The front half of a drone camera's housing. The camera tilts between a motor and a bearing. Datum: the middle of the tilt axis, with x along it and the lens looking toward -y, in mm.

- The motor's stub enters at x = 9.6: 5 across, two flats 4.2 apart, 2.2 long. A plain 5 mm stub enters opposite. Both are gripped between the two housing halves, which meet at y = 0.
- The flanges behind both stubs lie against the housing at x = ±9.6.
- Camera module: body 8.5 square and 2.7 long, with a 10 x 10 board behind it whose front face belongs at y = -1. Its lens barrel, 7.94 across, is glued into the lens ring's 8 mm bore.
- A lens ring with a 10 mm spigot, 2 long, seats on the front at y = -8.2.
- Two 1.4 x 10 screws from behind at (x, z) = (7.3, 5.7) and (-7.3, -4.7) end at y = -3.
- Everything must swing within 12 mm of the axis.
- 50,000 a year, outdoors.

This half positions the lens, so the module, the ring and the tilt stubs should all locate on it. It is injection moulded in PC-ABS as a cup with 1.2 mm walls that opens toward the joint, so the core draws straight out.

Half-sockets at both sides take the stubs, with 0.06 mm on the diameter for adhesive. The motor's side has the flats, so the camera can't slip round. The other is plain.

Four ribs, two above and two below, key the module's square body with 0.07 mm a side at its board. Their ends stop at y = -1 and seat its board, which sets the lens's depth without a separate spacer. The ribs' draft narrows the gap to 0.04 mm at the body's front. With 0.04 mm at the board, only 0.01 mm would be left there, and the module could bind before its board seats. A 10.1 mm hole in front takes the ring's spigot, and the ring's bore places the lens sideways.

Two corner bosses have 1.1 mm pilots, and the screws use 3 mm of them. The pilots run on to y = -7 to core the bosses: ahead of pilots 4 mm deep the corners would be solid, 4 mm thick against the 1.2 mm walls, and would sink on the outside. The bosses' edges toward the stubs lie only 2.3 mm from the pilots' axes, which leaves about 2.5 mm at the thickest. The section runs from z = -7 to 8, which keeps every corner within 11.5 mm of the tilt axis.

CAD program (CadQuery, mm):

```python
"""Camera front."""

from math import radians, tan
import cadquery as cq

DRAFT = 0.8
PLAY = 0.1
BOND = 0.06
SCREW_PILOT = 1.1
CAMERA_HALF = 9.6
CAMERA_LOW = -7
CAMERA_HIGH = 8
CAMERA_FRONT = -8.2
CAMERA_WALL, CAMERA_SCREWS = 1.2, [(7.3, 5.7), (-7.3, -4.7)]
RING_SPIGOT = (10, 2)
MODULE_W, MODULE_SEAT, MODULE_RIB = 8.5, 7.2, (2.85, 4)  # the camera module's square body, and its board behind the housing's face
STUB_D = 5
STUB_FLATS = 4.2
STUB_L = 2.2


def slope(angle):
    return tan(radians(angle))


def pad(x0, x1, z0, z1, start, end, draft, radius=0):
    """An oblong block along y, sized at start; with draft it narrows toward the end, with negative draft it widens."""
    width, height = abs(x1 - x0), abs(z1 - z0)
    if draft < 0:  # drawn from its wide end
        grow = abs(end - start) * slope(-draft)
        width, height = width + 2 * grow, height + 2 * grow
        radius = radius + grow if radius else 0
        start, end, draft = end, start, -draft
    section = cq.Sketch().rect(width, height)
    if radius:
        section = section.vertices().fillet(radius)
    plane = cq.Plane(
        origin=((x0 + x1) / 2, start, (z0 + z1) / 2),
        xDir=(1, 0, 0),
        normal=(0, 1 if end > start else -1, 0),
    )
    return cq.Workplane(plane).placeSketch(section).extrude(abs(end - start), taper=draft)


def on_both_sides(body):
    return body.mirror("YZ", union=True)


def camera_block(start, end, wall=0.0):
    return pad(wall - CAMERA_HALF, CAMERA_HALF - wall, CAMERA_LOW + wall, CAMERA_HIGH - wall, start, end, DRAFT, 1.5 - wall)


def camera_cup(end):
    """The front half of the camera's housing, from the tilt axis to end. The halves close round the tilt motor's stub and the trunnion."""
    room = camera_block(0, end + CAMERA_WALL, CAMERA_WALL)
    room = room.cut(on_both_sides(pad(CAMERA_HALF - STUB_L, 2 * CAMERA_HALF, -STUB_D / 2 - 1, STUB_D / 2 + 1, 0, end, -DRAFT)))
    for x, z in CAMERA_SCREWS:
        out = 1 if x > 0 else -1
        room = room.cut(pad(x - out * 1.75, x + out * 5, z - out * 2.3, z + out * 5, 0, end, -DRAFT, 1.6))

    # a circle with two flats, across z
    d, flats = STUB_D + BOND, STUB_FLATS + BOND
    u, v = (d * d - flats * flats) ** 0.5 / 2, flats / 2
    stub = (
        cq.Workplane("YZ")
        .moveTo(u, -v)
        .threePointArc((d / 2, 0), (u, v))
        .lineTo(-u, v)
        .threePointArc((-d / 2, 0), (-u, -v))
        .close()
        .extrude(CAMERA_HALF)
    )
    trunnion = cq.Workplane("YZ").circle(d / 2).extrude(-CAMERA_HALF)

    return camera_block(-0.03, end).faces("<Y").edges().fillet(0.6).cut(room).cut(stub).cut(trunnion)


part = camera_cup(CAMERA_FRONT)
for way, wall in ((1, CAMERA_HIGH), (-1, CAMERA_LOW)):  # four ribs key the module's square body, and their ends seat its board
    rib = pad(*MODULE_RIB, way * (MODULE_W / 2 + 0.07), wall - way * 0.6, CAMERA_FRONT + MODULE_SEAT, CAMERA_FRONT + 1, -0.6)  # draft takes 0.03 of the gap by the body's front
    part = part.union(on_both_sides(rib))
part = part.cut(cq.Workplane("XZ").circle((RING_SPIGOT[0] + PLAY) / 2).extrude(-CAMERA_FRONT))
part = part.cut(
    cq.Workplane("XZ").pushPoints(CAMERA_SCREWS).circle(SCREW_PILOT / 2).extrude(-CAMERA_FRONT - CAMERA_WALL)
)  # deeper than the screws, to core the bosses

result = part
```
